A robot arm stands on a moving carriage. Design the piece between them. Datum: the carriage's middle, x along its travel.

- Carriage: two flat ears, 300 mm long, from y = 91 to 110 on either side. The ear at +y is cut away from x = 24 to 66, where cables pass under the piece. M8 threads at x = −85, −45, 80, 120 and y = ±100.5. Pins of 6 mm stand 8 mm up at (−125, −100.5) and (0, 100.5).
- Arm: a round foot of 178 mm centred at x = 25, with four M8 screws on a 162 mm circle at 45° and two 6 mm locating pins at (25, ±82).
- A cable bracket is held against the side at y = 115 by two M5 screws at x = 25 and 95, 7.5 mm above the ears.
- Nothing but the pins may stand above the top.
- Load: 459 N m of tilt in any direction.
- The arm must return to the same place after removal. Make 100 a year; keep the moving mass low.

It travels with the arm, so I choose aluminium: 6061-T6 tooling plate, already ground flat, milled to 300 × 230 × 15 mm.

Fifteen millimetres suits both sets of screws. Counterbores 8.5 mm deep sink the M8 heads and leave 6.5 mm beneath them, and the arm's M8 threads get nearly two diameters. Tilt along a diagonal is the worst for the arm's screws and puts about 459 / 0.162 = 2.8 kN on one. Across the open middle the ears react with 459 / 0.201 = 2.3 kN, 43 mm from the arm's screws. That is 99 N m, or about 23 MPa over 115 mm of width.

One carriage pin fits a round hole. The other fits a slot that points at the first, so it stops rotation without fighting the pitch. The arm's own pins are pressed into two 6 mm holes. Threads and pin holes are cut in a jig so that plates interchange.

The part in CadQuery (millimetres):

```python
"""Adapter plate."""

import math
import cadquery as cq

PLATE_T = 15
DECK_SINK = 8.5
BODY_W = 220
CARRIAGE_X, CARRIAGE_L = 1555, 300
EAR_Y = 91
EAR_MIDDLE = (EAR_Y + BODY_W / 2) / 2
ADAPTER_W = 230
ADAPTER_SCREWS = [(x, s * EAR_MIDDLE) for x in (-85, -45, 80, 120) for s in (-1, 1)]
ADAPTER_DOWELS = [(-125, -EAR_MIDDLE), (0, EAR_MIDDLE)]
DOWEL_SLOT = (8, 6.02)  # the first of two dowels places the piece, the second only turns it, in a slot that points at the first
BRACKET_X = 1615
BRACKET_SCREW_X = (-35, 35)
ARM_X = 1580
BASE_BOLT_R = 81
BASE_DOWEL_R = 82
METRIC = {2.5: (0.45, 2.9, 4.5, 2), 3: (0.5, 3.4, 5.5, 2.5), 4: (0.7, 4.5, 7, 3), 5: (0.8, 5.5, 8.5, 4), 6: (1, 6.6, 10, 5), 8: (1.25, 9, 13, 6)}


def tapped(body, points, m, depth):
    """A blind thread, with the tap drill's run-out under it."""
    pitch = METRIC[m][0]
    return (
        body.pushPoints(points).circle(m / 2).cutBlind(depth)
        .pushPoints(points).circle((m - pitch) / 2).cutBlind(depth + 3 * pitch)
    )


def dowel_slot(body, dowels, size=DOWEL_SLOT):
    """The slot for the second of two dowels."""
    (x0, y0), (x, y) = dowels
    angle = math.degrees(math.atan2(y - y0, x - x0))
    return body.pushPoints([(x, y)]).slot2D(*size, angle).cutThruAll()


BRACKET_SCREWS = [(BRACKET_X - CARRIAGE_X + x, 0) for x in BRACKET_SCREW_X]

adapter = (
    cq.Workplane("XY")
    .box(CARRIAGE_L, ADAPTER_W, PLATE_T, centered=(True, True, False))
    .faces(">Z").workplane()
    .pushPoints(ADAPTER_SCREWS).cboreHole(METRIC[8][1], METRIC[8][2] + 1, DECK_SINK)
    .pushPoints(ADAPTER_DOWELS[:1]).hole(6)
)
adapter = dowel_slot(adapter, ADAPTER_DOWELS)

# the arm's base: dowels and bolts
adapter = (
    adapter.center(ARM_X - CARRIAGE_X, 0)
    .polarArray(BASE_DOWEL_R, 90, 360, 2).hole(6)
    .polarArray(BASE_BOLT_R, 45, 360, 4).hole(8)
)

# the bracket's screws, in the +Y edge
edge = cq.Workplane("XZ", origin=(0, ADAPTER_W / 2, PLATE_T / 2))
adapter = tapped(adapter.copyWorkplane(edge), BRACKET_SCREWS, 5, 9)

result = adapter
```
